Cover for a flooded gearbox in a pool cleaner; 60,000 a year. Datum: the crossing of its gear axes, on the split with the case; x outward, y rearward, z up, in mm.

- Case outline: x -25 to 25, y ±51.2, bulging to x 29.6 between y 19 and 39.
- Case bosses with 6 mm centring spigots, 0.9 high: (-28.6, 41), (28.6, -24).
- Gears of radius 19 turn about the x axis, x ±20.5.
- Input hub: 12 across, entering through a 21 mm bore that ends at x -28.6.
- Output bearing: 26 across, x 25 to 33. A 30.75 mm ring beyond it clasps the housing.
- A lever's 5 mm upright pivot ends at (-11.5, 33.4, 5.9).
- Kept from rising: a 7 mm spring along x at y 33.4, z -21.8; the jumper, a catch that it presses on, x 4 to 11.4 with its top at z -18.25; and a gear with its top at z -20.9, centred on (0, -26.5).
- A foam float rests above z 6.1, arched over the gears, its inner end at x -12.

The case is open on the shaft axes, so the lid is the upper half of every seat and has to locate well. It is moulded in ABS with 2.2 mm walls, and all seats draw straight down.

Most of the lid is flat, with its top at z = 6 under the float. A half-round hood of 20 mm inner radius clears the gears by 1 mm. A smaller lobe at the inner end stops at x = -12.1 and keeps the float in place.

At the output, a half snout of 15.25 mm radius holds the bearing, and the ring closes it on the case's half. At the input, a tapered half spigot centres in the 21 mm bore. Two ears fit over the case's spigots and take a screw each.

A 5.15 mm hole steadies the lever's pivot. Two thin fins hang inside, one to 0.25 mm above the spring and 0.2 mm above the jumper, and one to 0.2 mm above the gear, so none of them can climb.

The part in CadQuery (millimetres):

```python
"""Gearbox lid. The brief's datum lies at (145, 0, 110) here; the axes run the same way."""

import math
import cadquery as cq

THIN = 2.2  # wall of the drive's housings
DRAFT = 1.0
LEAST_DRAFT = 0.6  # tall ribs, bores and seams
SLIP = 0.15  # on the diameter, over the case's spigots and round the lever's pivot
SEAM = 0.2
AXIS_Z = 110  # the shaft axes; case and lid split here
MITRE = (1.5, 24, 6)
TIMER_M, TIMER_PINION, TIMER_WHEEL = 1, 11, 42
BEARING_D = 26
BEARING_W = 8
SEAT_R, LIP_R = BEARING_D / 2 + 0.05, 10.5
SCREW_HOLE = 4
HOUSING_END_X = 116.4
LUG_T = 3
BOX_X = 145  # where the axes of its three mitre gears meet
BOX_PLAN = [(120, -51.2), (170, -51.2), (170, 11.5), (174.6, 19), (174.6, 39), (163, 51.2), (120, 51.2)]
BOX_SCREWS = [(116.4, 41), (173.6, -24)]
BOX_TOP = 116
BOX_SPIGOT_D = 6  # round each screw, to locate the lid
BOX_LOBE_Y, BOX_LOBE_R = -31, 18.5  # the round lobe at its inner end
MITRE_BACK = 20.5
MITRE_HUB_D = 12
OUTPUT_BEARING_X = 170
TIMER_ANGLE = -90  # where the timer gear stands, seen from the idler
TIMER_W = 3.5
FORK_ARM = 36
FORK_LEAN = 19
FORK_SWING = 23
FORK_PIVOT_D = 5
JUMPER_AT = (151, 14.4)
SNAP_Z = 88.2
SNAP_SPRING_D = 7  # outside diameter
SIDE_FLOAT_X = (133, 168)


def slope(degrees):
    return math.tan(math.radians(degrees))


def polar(r, degrees):
    return r * math.cos(math.radians(degrees)), r * math.sin(math.radians(degrees))


def at_z(z):
    return cq.Workplane("XY", origin=(0, 0, z))


def drum(xs, y, r, edge=0.0, taper=0.0):
    """Half a cylinder about a cross shaft at y, above the split, with drafted ends."""
    x0, x1 = xs
    lean = (r + 1) * slope(LEAST_DRAFT)
    tip = r - (x1 - x0 + 2) * slope(taper)
    ends = (
        cq.Workplane("XZ", origin=(0, y, AXIS_Z))
        .polyline([(x0, 0), (x1, 0), (x1 - lean, r + 1), (x0 + lean, r + 1)])
        .close()
        .extrude(r + 1, both=True)
    )
    body = (
        cq.Workplane("XY", origin=(0, y, AXIS_Z))
        .polyline([(x0 - 1, 0), (x1 + 1, 0), (x1 + 1, tip), (x0 - 1, r)])
        .close()
        .revolve(360, (0, 0, 0), (1, 0, 0))
        .intersect(ends)
    )
    return body.edges("%ELLIPSE").fillet(edge) if edge else body


def seen_from(point, r, degrees):
    return tuple(a + b for a, b in zip(point, polar(r, degrees)))


IDLER_AT = (BOX_X, 0)
TIMER_AT = seen_from(IDLER_AT, TIMER_M * (TIMER_PINION + TIMER_WHEEL) / 2, TIMER_ANGLE)
TIMER_WHEEL_Z = AXIS_Z - MITRE_BACK - 0.4 - TIMER_W
FORK_REACH = FORK_ARM * math.cos(math.radians(FORK_SWING / 2))
FORK_AT = seen_from(IDLER_AT, FORK_REACH, 90 + FORK_LEAN)


def box_plan(z, inset=0.0):
    outline = cq.Wire.makePolygon([cq.Vector(x, y, z) for x, y in BOX_PLAN], close=True)
    outline = outline.fillet2D(4, outline.Vertices())
    plan = at_z(z).newObject([outline]).toPending()
    return plan.offset2D(-inset) if inset else plan


def gearbox_shell():
    """The snouts on the split. One centres in the 21 mm bore at the input, the other in the ring at the output."""
    spigot = drum((HOUSING_END_X - 1.5, BOX_PLAN[0][0] + 1.5), 0, LIP_R - 0.4, taper=-7)
    return [spigot, drum((BOX_PLAN[1][0] - 1.5, OUTPUT_BEARING_X + BEARING_W + SEAM + THIN), 0, SEAT_R + THIN)]


def gearbox_seats():
    bearing = OUTPUT_BEARING_X
    return [
        drum((110, 124), 0, MITRE_HUB_D / 2 + 1.5),
        drum((bearing - 4, 182), 0, LIP_R),
        drum((bearing - 0.2, bearing + BEARING_W + 0.2), 0, SEAT_R),
    ]


def fin(xs, y, tip_z):
    """A drafted fin, 2 thick, from the underside of the lid's top down to tip_z."""
    root_z = BOX_TOP - THIN
    return (
        at_z(root_z)
        .moveTo((xs[0] + xs[1]) / 2, y)
        .rect(xs[1] - xs[0], 2)
        .extrude(tip_z - root_z, taper=LEAST_DRAFT)
    )


hood = MITRE[0] * MITRE[1] / 2 + 2
x0, x1 = BOX_PLAN[0][0], BOX_PLAN[1][0]
lobe = SIDE_FLOAT_X[0] - 0.1  # its end keeps the side float in place

lid = box_plan(AXIS_Z).extrude(BOX_TOP - AXIS_Z, taper=DRAFT)
for body in [
    drum((x0 + 0.3, x1 - 0.3), 0, hood + THIN, edge=2),
    drum((x0 + 0.5, lobe), BOX_LOBE_Y, BOX_LOBE_R, edge=2),
    *gearbox_shell(),
]:
    lid = lid.union(body)
lid = lid.union(at_z(AXIS_Z).pushPoints(BOX_SCREWS).circle(8.6 / 2).extrude(LUG_T))

lid = lid.cut(box_plan(AXIS_Z, THIN).extrude(BOX_TOP - THIN - AXIS_Z, taper=DRAFT))
for hollow in [
    drum((x0 + THIN + 0.15, x1 - THIN - 0.15), 0, hood),
    drum((x0 + THIN + 0.5, lobe - THIN), BOX_LOBE_Y, BOX_LOBE_R - THIN),
    *gearbox_seats(),
]:
    lid = lid.cut(hollow)
lid = lid.cut(at_z(AXIS_Z).pushPoints(BOX_SCREWS).circle(SCREW_HOLE / 2).extrude(LUG_T))
lid = lid.cut(at_z(AXIS_Z).pushPoints(BOX_SCREWS).circle((BOX_SPIGOT_D + SLIP) / 2).extrude(1, taper=5))

# The fork's upper pivot, and fins that keep jumper, spring and timer gear down
lid = lid.cut(at_z(BOX_TOP).pushPoints([FORK_AT]).circle((FORK_PIVOT_D + SLIP) / 2).extrude(-THIN))
lid = lid.union(fin((JUMPER_AT[0] + 1, x1), FORK_AT[1], SNAP_Z + SNAP_SPRING_D / 2 + 0.25))
lid = lid.union(fin((BOX_X - 5, BOX_X + 5), TIMER_AT[1], TIMER_WHEEL_Z + TIMER_W + 0.2))

result = lid
```
